This panel closes the back of a bench mixer's housing and carries its mains inlet. Seen from behind, with the middle of its lower edge as datum (mm), it lies against the 6 mm thick edge of a base plate, which has M3 threads at x = ±85 and ±160, 3 up. The housing's side walls are 394 apart at the bottom and lean in by 1° each; its rear lip hangs down to 74 up and must overlap the panel. The inlet module, 48 x 28 behind its flange, with M3 screws 67 apart, is centred at (35, 23.5). An M4 earth screw sits at (100, 23.5), and its ring terminal, 9 mm across, lies on the panel's inner face. Inside, a plate from 41 to 47 up divides the space: the control board is below it and the motor above, both on the left, and about 50 W of heat must get out. The panel must be reliably earthed.

An earthed wall round a mains inlet should be metal, so this is 2 mm DC01 steel, laser-cut flat and powder coated. The screw seats are masked, and so is a 12 mm circle round the earth screw on the inner face, because paint under them or under the terminal would break the earth path.

The panel is 80 mm high, so the housing's lip laps it by 6 mm. Its sides lean by 1° like the walls and stay 0.5 mm clear of them. The inlet's opening is 0.6 mm larger than its body each way.

Twenty slots of 3 x 22 mm stand on the left in two rows, from 11 to 33 mm and from 47 to 69 mm up. One row opens below the dividing plate, for the board, and the other above it, for the motor. Together they give nearly 1,300 mm². That doesn't get 50 W out: with the air inside 20 K warmer than the room, natural draught over the 36 mm between the rows reaches 0.2 m/s, which carries off 3 W at most. The rest must leave through the housing and the base plate, whose 0.3 m² or so, at 8 W/m²K, then stand about 20 K above the room, with the air inside warmer still. A long run at full load in the warmest room allowed must show that the board and the motor bear this before the panel is made; if they don't, the mixer needs a fan that moves at least 2.2 litres of air a second. All holes are wider than the sheet is thick, so the laser cuts everything in one pass.

CAD program (build123d, mm):

```python
"""Rear panel, seen from behind. The origin is the middle of its inner face, 40 mm above the brief's datum; z points outward."""

from math import radians, tan
from build123d import *

CLEAR = {3: 3.4, 4: 4.5, 5: 5.5, 6: 6.6, 10: 11}
DRAFT = 1
FOOT_H = 10
BASE_R = 2
BASE_REAR = 104
BASE_T = 6
DECK = FOOT_H + BASE_T
CASE_W = 400
CASE_LOW = 16
WALL = 3
REAR_H = 80
REAR_T = 2
REAR_PLAY = 0.5
REAR_SCREWS = (-160, -85, 85, 160)
VENTS, VENT_W, VENT_H, VENT_PITCH, VENT_X = (10, 2), 3, 22, (9, 36), 75
STAND_H = 35
INLET_X = -35
INLET_CUT = (48, 28)
INLET_HOLES = 67
BOND_X = -100
CHASSIS_Z = DECK + STAND_H
LEAN = tan(radians(DRAFT))
BACK = Plane((0, BASE_REAR, FOOT_H + REAR_H / 2), (-1, 0, 0), (0, 1, 0))
INLET_AT = (-INLET_X, (DECK + CHASSIS_Z) / 2 - BACK.origin.Z)  # midway between the base plate and the dividing plate
BOND_AT = (-BOND_X, INLET_AT[1])
PANEL_SCREWS = [(x, (BASE_T - REAR_H) / 2) for x in REAR_SCREWS]
INLET_SCREWS = [(INLET_AT[0] + side * INLET_HOLES / 2, INLET_AT[1]) for side in (-1, 1)]


def inner_half(z):
    """Half the width between the housing's side walls."""
    return CASE_W / 2 - WALL - LEAN * (z - CASE_LOW)


with BuildPart() as panel:
    with BuildSketch() as outline:
        Trapezoid(2 * (inner_half(FOOT_H) - REAR_PLAY), REAR_H, 90 - DRAFT)
        fillet(outline.vertices(), BASE_R)
        with Locations(INLET_AT):
            RectangleRounded(INLET_CUT[0] + 0.6, INLET_CUT[1] + 0.6, 1, mode=Mode.SUBTRACT)  # takes the C14 inlet
        with Locations(INLET_SCREWS + PANEL_SCREWS):
            Circle(CLEAR[3] / 2, mode=Mode.SUBTRACT)
        with Locations(BOND_AT):
            Circle(CLEAR[4] / 2, mode=Mode.SUBTRACT)
        with Locations((-VENT_X, 0)), GridLocations(*VENT_PITCH, *VENTS):
            SlotOverall(VENT_H, VENT_W, rotation=90, mode=Mode.SUBTRACT)
    extrude(amount=REAR_T)

result = panel.part
```
